The right end of a robot's cross beam must be closed and tied down to its column. Heights h are from the beam's underside, depths d from its rear face.

- Beam: 90 high, 85 deep; M5 threads in its end at h 7 and 83, d 6.5 and 49.
- Column below reaches 13 mm beyond the beam's end; M5 threads, 14 deep, 6 mm beyond that end at d 20 and 65.
- A 1 mm cap, bent with an inside radius of 1 mm, covers outer face and top, flush with the beam's top and the column's side. Its M3 screws: top d 55 and 75, 6 mm beyond the beam's end; side h 33, d 36.
- Cables rise from the column at d 26 to 41.5.
- Front cover's inner face is at d 102, with M3 screws at h 24 and 66, 7 mm beyond the beam's end. Its inside spans h 13.2 to 76.8 at d 91 and tapers to h 19.2 to 70.8 at d 102.
- Two buffers, M3 studs at h 18 and 72, d 86, take 600 N together.
- Air valve outside: M3 at h 4.5 and 19.5, d 80.5; its lead passes in a 12 mm grommet at h 72, d 32.
- A hexagon key reaches inside at h 45, d 52 and needs a 5.5 mm hole.
- 400 yearly.

Threads are needed in several directions and the plate stands in the load path, so it is milled from 6061-T6. The 13 mm beside the beam, less the 1 mm cap, sets its thickness at 12 mm.

- Two M5 x 90 bolts run down inside the plate into the column. Their 5.5 mm holes leave 3.25 mm of metal each side. The heads sit in open pockets at h 78, so the bolts enter the column by 12 mm.
- Four M5 button-head screws hold it to the beam. They are sunk 3.5 mm, which keeps them below the cap.
- The top is 1 mm lower than the beam, for the cap. A sharp outer top edge would meet the 1 mm radius inside the cap's bend and hold the cap about 0.3 mm off both faces. That edge has a 0.8 mm chamfer, which leaves 0.02 mm. A 1 mm chamfer would clear the radius fully, but it would run into the sinks of the upper M5 screws, which begin 1 mm below the top.
- A nose reaches forward to d 102. It carries the cover's screws and both buffers.
- A notch 20 mm high at the lower edge passes the cables.
- The air valve's M3 threads are 7 mm deep. Its lead and the key have through holes of 12 and 5.5 mm.

The model, in CadQuery:

```python
"""Right end plate.

The origin is at mid thickness, h 45 and d 81. +x points to the beam, +y down and +z forward, so h = 45 - y and d = z + 81.
UP, FRONT and the other directions are named after these axes, not after the robot's.
"""

import math
import cadquery as cq

PITCH = {3: 0.5, 4: 0.7, 5: 0.8, 6: 1, 10: 1, 15: 1.5, 16: 1, 22: 1, 30: 1.5, 51: 1, 54: 1.5}
CLEARANCE = {3: 3.4, 4: 4.5, 5: 5.5, 6: 6.6}
COUNTERBORE = {3: 6, 4: 8, 5: 10, 6: 11}
LEAD_HOLE = 12
WEB_TOP = -32
SLIDER_T = 6
JACK_Z, KEY_HOLE = WEB_TOP + SLIDER_T / 2, 5.5  # the hexagon key's way in
PORT_Y = 38
COVER_T = 2
COLUMN_W = 85
COLUMN_FRONT = 139
COLUMN_WEB_Y = 22.5
BEAM_H = 90
BEAM_Z = 425
BEAM_LIP = 4
BEAM_BACK = BEAM_LIP - COLUMN_W
BEAM_PORT_ZS = (WEB_TOP, BEAM_BACK + 6.5)
TIE_ZS = tuple(BEAM_LIP - COLUMN_W / 2 + s * COLUMN_WEB_Y for s in (-1, 1))
END_T = 12
END_CAP_T = 1
END_CHAMFER = 0.8  # for the cap's bend; 1 would reach the upper screws' counterbores
END_CAP_SCREW_ZS = (-6, -26)
TIE_SINK = 12
END_CAP_LOW_SCREW, END_SINK = (12, -45), 3.5
CABLE_WAY_ZS = (-55, -39.5)
CABLE_WAY_H = 20
X_COVER = [(45, BEAM_LIP), (45, 12), (33, 12), (27, 23)]  # half of its outline
X_COVER_SCREW_Y = 21
X_BUFFER_Y = 27
X_BUFFER_Z = 5
SOLENOID_AT = (151, 392)
SOLENOID_PORTS = 15
SOLENOID_SCREW_Y, SOLENOID_SCREW_ZS = -7.5, (-SOLENOID_PORTS / 2, SOLENOID_PORTS / 2)  # beside the spool and between the ports
SOLENOID_LEAD = (192, 452)
X_AXIS_Y = COLUMN_FRONT + BEAM_LIP

top = END_CAP_T - BEAM_H / 2
front = X_COVER[-1][1] - COVER_T

# Workplanes on the plate's faces, looking outwards
LEFT = cq.Workplane("ZY", origin=(-END_T / 2, 0, 0))  # points are (z, y)
RIGHT = cq.Workplane("YZ", origin=(END_T / 2, 0, 0))  # (y, z)
UP = cq.Workplane("XY", origin=(0, 0, front))  # (x, y)
FRONT = cq.Workplane("XZ", origin=(0, top, 0))  # (x, z)


def pm(half, about=0):
    return about - half, about + half


def grid(us, vs):
    """All points that the values given for each axis combine to."""
    return [(u, v) for u in us for v in vs]


def core(size):
    return round(size - PITCH[size], 1)


def window(ys, zs, radius):
    """A rounded opening through the plate, between two limits each way."""
    return (
        cq.Workplane("XY")
        .box(END_T, ys[1] - ys[0], zs[1] - zs[0])
        .edges("|X")
        .fillet(radius)
        .translate((0, sum(ys) / 2, sum(zs) / 2))
    )


def tap(way, points, size, depth):
    """Blind threaded holes into the face that looks along way."""
    r = core(size) / 2
    core_depth = depth + round(2 * PITCH[size], 1)
    tip = core_depth + r / math.tan(math.radians(118 / 2))
    hole = (
        cq.Workplane("XZ")
        .polyline([(0, 0), (size / 2, 0), (size / 2, -depth), (r, -depth), (r, -core_depth), (0, -tip)])
        .close()
        .revolve(360, (0, 0, 0), (0, 1, 0))
        .val()
    )
    return way.pushPoints(points).eachpoint(lambda loc: hole.moved(loc), True)


SOLENOID_FIXINGS = [(X_AXIS_Y - SOLENOID_AT[0] - SOLENOID_SCREW_Y, BEAM_Z - SOLENOID_AT[1] - z) for z in SOLENOID_SCREW_ZS]
SOLENOID_WAY = (X_AXIS_Y - SOLENOID_LEAD[0], BEAM_Z - SOLENOID_LEAD[1])


def end_plate():
    """Screwed to the beam's end; two tie bolts run down through it into the column."""
    gap = COVER_T + 0.5
    (y1, z1), (y2, z2) = X_COVER[2:]
    inset = gap * math.tan(math.atan2(z2 - z1, y1 - y2) / 2)
    nose = [(y1 - inset, BEAM_LIP), (y1 - inset, z1 - gap), (y2 - inset, front)]
    nose += [(-y, z) for y, z in reversed(nose)]
    nose_y = nose[0][0]

    plate = (
        cq.Workplane("YZ")
        .polyline([(top, BEAM_BACK), (BEAM_H / 2, BEAM_BACK), (BEAM_H / 2, BEAM_LIP), *nose, (top, BEAM_LIP)])
        .close()
        .extrude(END_T / 2, both=True)
        .edges("|X")
        .edges(cq.selectors.BoxSelector((-1, -nose_y - 1, BEAM_LIP - 1), (1, nose_y + 1, BEAM_LIP + 1)))
        .fillet(3.5)
    )
    for z in TIE_ZS:
        plate = plate.cut(window((top - 5, TIE_SINK - BEAM_H / 2), pm(7.5, z), 3.2))
    plate = plate.cut(window(pm(CABLE_WAY_H, BEAM_H / 2), CABLE_WAY_ZS, 3.5))

    plate = (
        plate.copyWorkplane(LEFT)
        .pushPoints(grid(BEAM_PORT_ZS, pm(PORT_Y)))
        .cboreHole(CLEARANCE[5], COUNTERBORE[5], END_SINK)
        .copyWorkplane(FRONT)
        .pushPoints(grid([0], TIE_ZS))
        .hole(CLEARANCE[5])
    )
    return (
        plate.cut(tap(RIGHT, grid(pm(X_BUFFER_Y), [X_BUFFER_Z]), 3, 5.5))
        .cut(tap(UP, grid([-1], pm(X_COVER_SCREW_Y)), 3, 7))
        .cut(tap(FRONT, grid([0], END_CAP_SCREW_ZS), 3, 6))
        .cut(tap(LEFT, [END_CAP_LOW_SCREW[::-1]], 3, 6))
    )


plate = end_plate()
plate = plate.edges("|Z").edges("<Y").edges("<X").chamfer(END_CHAMFER)  # the outer top edge
plate = plate.cut(tap(LEFT, SOLENOID_FIXINGS, 3, 7))
plate = plate.copyWorkplane(LEFT).pushPoints([SOLENOID_WAY]).hole(LEAD_HOLE)
plate = plate.copyWorkplane(LEFT).pushPoints([(JACK_Z, 0)]).hole(KEY_HOLE)

result = plate
```
